- Hinge pin for the rear eye of a spring and damper unit in a robot's wheel suspension.
- Datum: the outer face of the outboard cheek. Two steel cheeks, each 5 mm thick with reamed 8 mm holes, stand 25 mm apart, so the far face is 35 mm away, ±1 mm.
- The eye between them is 22.2 mm wide with an 8 mm bore. Shims centre it.
- Shims of 1 mm, picked to suit, take up the tolerance beyond the far cheek.
- Load: up to 900 N across the pin at full bump. The eye swings a few degrees.
- A technician must be able to draw it outward, and refit it with simple tools.
- Spray and road dirt. 200 a year.

The eye loads the pin between two cheeks whose middles are 30 mm apart. Bending is 450 N × (15 - 5.55) mm = 4.3 N m, or 86 N/mm² in a 7.95 mm shank. Stainless 303 bears that, turns freely and needs no coating that would wear in the holes.

The shank is 0.05 mm under the 8 mm holes, so it slides in by hand. A 13 mm head, 3 mm thick, stops it at the outboard cheek. At the far end a 6 mm groove takes a standard E-clip. It starts 36.1 mm from the head: 35 mm of fork, one 1 mm shim and 0.1 mm of play. The tail runs 4.5 mm past the groove's start and has a 0.8 mm chamfer to find the holes.

With the clip off, the pin comes outward, but never draw it while the robot stands on its wheels: the spring then puts 470 N on it. Lift the frame first. Even with the wheel hanging on its stop, the spring of 52 N/mm is still squeezed by 3.7 mm and puts 190 N on the pin, too much to draw it by its head with the fingers. Tap it out from its tail with a drift, and expect the eye to jump back by those 3.7 mm. To refit the pin, lever the eye into line with a tapered drift from the far side, and let the pin push the drift out.

The model, in CadQuery:

```python
"""Cheek pin."""

import cadquery as cq

TUBE = 25
CHEEK_T = 5
PIVOT_D, PIN_D, PIN_PLAY, SHIM = 12, 8, 0.05, 1  # shims on each side in the fork, and under each clip, are picked to suit a fork of 25 +-1
PIN_GRIP = TUBE + 2 * CHEEK_T + SHIM + 0.1

E_CLIP = {PIVOT_D: (9, 18.5, 1.1), PIN_D: (6, 12, 0.7)}  # DIN 6799: groove, outside, thickness
PIN_HEAD, PIN_TAIL = 3, 4.5


def pin_outline(d):
    r, end = (d - PIN_PLAY) / 2, PIN_GRIP + PIN_TAIL
    return [(d / 2 + 2.5, -PIN_HEAD), (d / 2 + 2.5, 0), (r, 0), (r, end - 0.8), (r - 0.8, end)]


d = PIN_D

groove, _, clip = E_CLIP[d]
clip_groove = (
    cq.Workplane("XY", origin=(0, 0, PIN_GRIP))
    .circle((d + 1) / 2)
    .circle(groove / 2)
    .extrude(clip + 0.05)
)
pin = (
    cq.Workplane("XZ")
    .polyline([(0, -PIN_HEAD), *pin_outline(d), (0, PIN_GRIP + PIN_TAIL)])
    .close()
    .revolve(360, (0, 0), (0, 1))
    .cut(clip_groove)
)

result = pin
```
